- Separates a carbon fibre spring plate from the aluminium ankle housing clamped on it, so that the aluminium doesn't corrode in rain and sweat.
- Datum: the ankle pin's axis; x forward, z up.
- The plate's top is a 60 mm radius crown with its peak at x = 0, z = -20. It runs from 20° behind to 15° ahead, then straight on for 6 mm behind and 23 mm ahead.
- The housing bears from x = -24 to x = 34. It is 42 mm wide in the middle, with a round nose and tail, and its lower edge is rounded by 2.5 mm.
- The housing's underside will be cut to suit this part, up to 1 mm thick.
- Two M6 steel screws pass at x = ±11.25, from a stainless steel spreader under the plate into the housing, with 8.3 kN of preload each.
- Pressure reaches an estimated 70 MPa at the front end of the contact, and the plate flexes there at every step.
- 600 a year.

The layer must insulate, bear 70 MPa and lose little screw preload by creeping. That calls for a thin, rigid sheet: 0.5 mm phenolic laminate. Rubber or soft plastic would squeeze out.

It is cut flat and warmed over a form to the 60 mm crown. The ends stay straight, like the plate there, so it lies down without being forced by the screws.

Its own edge must never carry load, or it would dig into the laminate at each step. So it runs from x = -26.3 to x = 37.9, which is 2.3 mm past the contact behind and 3.9 mm ahead. At the sides it follows the housing's outline 2.2 mm inside, just under the rounded edge. The corners have a 5 mm radius.

Two 6.6 mm holes clear the M6 screws.

This part alone doesn't keep the aluminium from corroding. The spreader presses on the plate's underside and the screws join it to the housing, so current can pass round the shim wherever the resin over the carbon is cut or worn through. So I ask the plate's designer for a 0.1 mm glass-epoxy ply bonded to its underside, covering all that the spreader touches and 2 mm beyond, and a 0.1 mm coat of epoxy on the walls of both screw holes. In 6.6 mm holes the coat leaves 0.2 mm round each screw. The ply sets the spreader and the screws 0.1 mm lower. Neither changes the shim.

The part in build123d (millimetres):

```python
"""Shim."""

import math
from build123d import *

ARCH_Z, ARCH_R = -20, 60  # crown of the plate's top face, under the pivot
ARCH_FRONT, ARCH_REAR = 15, 20  # degrees of the crown that lie ahead of and behind the pivot
LAND_L, HEEL_LAND_L = 23, 6  # straight ahead of and behind the crown; the plate rolls onto the housing there
PLATE_SCREW_SPAN = 22.5
PLATE_HOLE_D = 6.6
SHIM_T, SHIM_INSET, SHIM_CORNER_R = 0.5, 2.2, 5  # it ends past the contact ahead and behind, and under the housing's rounded edge at the sides, so that its own edge never bears
HALF_W, FLAT_X = 21, 8
NOSE_X, NOSE_R = 45, 15.5
TAIL_X, TAIL_R = -40.5, 13


def sin(a):
    return math.sin(math.radians(a))


def cos(a):
    return math.cos(math.radians(a))


NEAR_SIDE = Plane.XZ  # its normal points to -y


def on_arch(angle, above=0.0):
    """A point (x, z) on the plate's crown, or a little above or below it."""
    return (ARCH_R + above) * sin(angle), ARCH_Z - ARCH_R + (ARCH_R + above) * cos(angle)


def on_land(above=0.0, along=LAND_L):
    """A point (x, z) on the straight land ahead of the crown; its end, unless a shorter way along it is given."""
    x, z = on_arch(ARCH_FRONT, above)
    return x + along * cos(ARCH_FRONT), z - along * sin(ARCH_FRONT)


def on_heel_land(above=0.0):
    """The point (x, z) where the straight land behind the crown ends."""
    x, z = on_arch(-ARCH_REAR, above)
    return x - HEEL_LAND_L * cos(ARCH_REAR), z - HEEL_LAND_L * sin(ARCH_REAR)


def plate_seat(above=0.0):
    """The part of the plate's top face that lies under the housing, from the side: the crown between its two lands."""
    with BuildLine() as seat:
        crown = ThreePointArc(*[on_arch(a, above) for a in (-ARCH_REAR, 0, ARCH_FRONT)])
        Line(on_heel_land(above), crown @ 0)
        Line(crown @ 1, on_land(above))
    return seat.line


def shim_outline():
    rear, front = on_heel_land(SHIM_T)[0] + SHIM_CORNER_R, on_land(SHIM_T)[0] - SHIM_CORNER_R
    with BuildSketch() as outline:
        add(housing_outline())
        offset(amount=-SHIM_INSET - SHIM_CORNER_R)
        with Locations((rear, 0)):
            Rectangle(front - rear, 2 * HALF_W, align=(Align.MIN, Align.CENTER), mode=Mode.INTERSECT)
        offset(amount=SHIM_CORNER_R)
    return outline.sketch


def housing_outline():
    """Flat cheeks that run through long arcs into a round nose and a round tail."""
    with BuildSketch() as outline:
        with BuildLine():
            Line((-FLAT_X, HALF_W), (FLAT_X, HALF_W))
            for way, tip, r in ((1, NOSE_X, NOSE_R), (-1, -TAIL_X, TAIL_R)):
                angle = 2 * math.degrees(math.atan2(HALF_W - r, tip - r - FLAT_X))
                joint = (way * (tip - r + r * sin(angle)), r * cos(angle))
                TangentArc((way * FLAT_X, HALF_W), joint, tangent=(way, 0))
                TangentArc((way * tip, 0), joint, tangent=(0, 1))
            mirror(about=Plane.XZ)
        make_face()
    return outline.sketch


with BuildPart() as shim:
    with BuildSketch(NEAR_SIDE):
        with BuildLine():
            add([plate_seat(), plate_seat(SHIM_T)])
            Line(on_heel_land(), on_heel_land(SHIM_T))
            Line(on_land(), on_land(SHIM_T))
        make_face()
    extrude(amount=HALF_W, both=True)
    with BuildSketch():
        add(shim_outline())
        with GridLocations(PLATE_SCREW_SPAN, 0, 2, 1):
            Circle(PLATE_HOLE_D / 2, mode=Mode.SUBTRACT)
    extrude(amount=-40, mode=Mode.INTERSECT)

result = shim.part
```
